- This cover closes the rear of a small space motor. It carries no bearing and must come off without unsoldering leads.
- Datum: the plane of four post ends, on a 59 mm circle at 45°, 135°, 225° and 315°. Each end bears between 2.7 and 4.1 mm diameter.
- Four M2.5 countersunk screws pass through the posts, 750 N each. Their heads finish flush, 2.5 mm behind the datum.
- The surrounding cup has a 66.3 mm mouth, ending 2.8 mm behind the datum.
- A 15.5 mm shaft end turns on the axis, up to 2.5 mm behind the datum.
- A lead bush stands at 0°, centred 29.4 mm from the axis: 4.8 mm radially by 7.6 mm across, with 1.55 mm corners.
- Vacuum, −50 to +70 °C. Quantity: ten a year.

With no bearing to locate, a flat plate is enough. It is laser-cut from 2.5 mm aluminium 6061-T6, then drilled, countersunk and anodised. The holes are drilled in a jig to match the posts.

The 65.9 mm rim leaves 0.2 mm all round in the cup. The centre hole is 16.5 mm, which gives the turning shaft 0.5 mm.

A notch 8 mm wide starts 26.8 mm from the axis and runs out through the rim. It clears the bush by 0.2 mm on each side, and the cover lifts off past the leads while they stay soldered.

The screw heads sink 1.45 mm into the plate, so 1.05 mm of straight hole remains below them. Each post presses on 7.5 mm², and 750 / 7.5 = 100 MPa, which this alloy carries.

CAD program (CadQuery, mm):

```python
"""Rear shield. A cover: it carries no bearing, and its notch lets it come off past the leads."""

import cadquery as cq

LOOSE_PLAY = 0.4  # printed, laser-cut and routed pieces
RUNNING_ROOM = 0.5  # between turning and fixed faces
M2 = 2
M2_5 = 2.5
CLEARANCE = {M2: 2.2, M2_5: 2.7}  # ISO 273, fine
SINK_D = {M2: 4.5, M2_5: 5.6}  # ISO 10642 heads
TIES = 4
TIE_START = 45
TIE_CIRCLE = 59
REAR_CAP_BORE = 66.3
REAR_SHIELD_D = REAR_CAP_BORE - LOOSE_PLAY
REAR_SHIELD_T = 2.5
TAIL_D = 15.5
MOTOR_LEAD_R = 29.4
BUSH_BODY = (4.8, 7.6, 1.55)
SHIELD_NOTCH_R, SHIELD_NOTCH_W = MOTOR_LEAD_R - (BUSH_BODY[0] + LOOSE_PLAY) / 2, BUSH_BODY[1] + LOOSE_PLAY

notch = (
    cq.Workplane("XY", origin=(SHIELD_NOTCH_R, 0, 0))
    .box(REAR_SHIELD_D / 2, SHIELD_NOTCH_W, REAR_SHIELD_T, centered=(False, True, False))
    .edges("|Z")
    .fillet(BUSH_BODY[2])
)

shield = (
    cq.Workplane("XY")
    .circle(REAR_SHIELD_D / 2)
    .circle(TAIL_D / 2 + RUNNING_ROOM)
    .extrude(REAR_SHIELD_T)
    .cut(notch)
    .faces(">Z")
    .workplane(origin=(0, 0, REAR_SHIELD_T))
    .polarArray(TIE_CIRCLE / 2, TIE_START, 360, TIES)
    .cskHole(CLEARANCE[M2_5], SINK_D[M2_5], 90)
)

result = shield
```
